- Holds the front idler wheel of a rubber track and slides fore and aft with two guide rods to keep the belt tight.
- Datum: the wheel's axis, on the track's middle plane; x runs back along the slide.
- Wheel: two 80 mm discs on one live 12 mm axle, inner faces at ±26 from the middle plane.
- Bearings: two flanged 28 × 8, flange 30.5 × 1.5, the flange's inner side at ±22.
- The belt's guide horns pass between the discs, as close as 24 mm to the axis.
- Rods: parallel to x, 22 mm each side of the middle plane; ends 14.03 mm × 15.5 with a 16 mm shoulder. A nut on each rod starts at x 69.
- Load: each rod pushes forward with up to 1,100 N.
- Grit and water. 60 a year.

The horns set this part's shape. They leave a radius of 24 mm around the axle, so the eye is 38 mm across: 5 mm of wall round the bearings and 5 mm of air to the horns.

I mill it from one block of 6061. Both bearing seats are then a single bore through the eye, and line up without care in assembly. The seats are masked when it is anodised.

Behind the eye a neck 28 mm wide and 26 high runs back to a crosshead. This starts at x 42, just clear of the 40 mm radius of the discs, and spreads to ±34 to reach the rods. It is 16 mm thick, for the full length of the rods' press fit, and their shoulders push on its rear face.

Each rod acts 8 mm outside the neck: 1,100 × 8 / 1,109 mm³ = 8 MPa. Fit length, not strength, sets the thickness.

The part in CadQuery (millimetres):

```python
"""Idler carrier."""

import cadquery as cq

SIDES = (-1, 1)
WHEEL_BEARING = (12, 28, 8)
EYE_D = 38
RING_PRESS = 0.02
PLATE_IN = 14
PLATE_T = 8
PLATE_OUT = PLATE_IN + PLATE_T
ROD_Y = 22
CROSSHEAD = (42, 58)
CROSSHEAD_HALF = 34
GUIDE_H = 26
ROD_PILOT = 14

WHEEL_SEAT = WHEEL_BEARING[1] - RING_PRESS


def make_idler_carrier():
    # arm, with its inside corners rounded for the cutter
    arm = cq.Workplane("XY").box(CROSSHEAD[1], GUIDE_H, 2 * PLATE_IN, centered=(False, True, True))
    carrier = (
        cq.Workplane("XY")
        .circle(EYE_D / 2)
        .extrude(PLATE_IN, both=True)
        .union(arm)
        .edges("|Z")
        .edges("<X")
        .fillet(9)
    )

    # eye and its bearing seats
    eye = cq.Workplane("XY").circle(EYE_D / 2).extrude(PLATE_OUT, both=True)
    carrier = (
        carrier.union(eye)
        .faces(">Z")
        .workplane(origin=(0, 0, 0))
        .hole(WHEEL_SEAT)
        .faces(">Z or <Z")
        .edges(cq.selectors.RadiusNthSelector(0))
        .chamfer(0.4)
    )

    # crosshead and its rod pilots
    length = CROSSHEAD[1] - CROSSHEAD[0]
    crosshead = (
        cq.Workplane("XY", origin=(CROSSHEAD[0], 0, 0))
        .box(length, GUIDE_H, 2 * CROSSHEAD_HALF, centered=(False, True, True))
    )
    return (
        carrier.union(crosshead)
        .copyWorkplane(cq.Workplane("YZ", origin=(CROSSHEAD[1], 0, 0)))
        .pushPoints([(0, s * ROD_Y) for s in SIDES])
        .hole(ROD_PILOT, length)
        .faces(">X")
        .edges("%CIRCLE")
        .chamfer(0.3)
    )


result = make_idler_carrier()
```
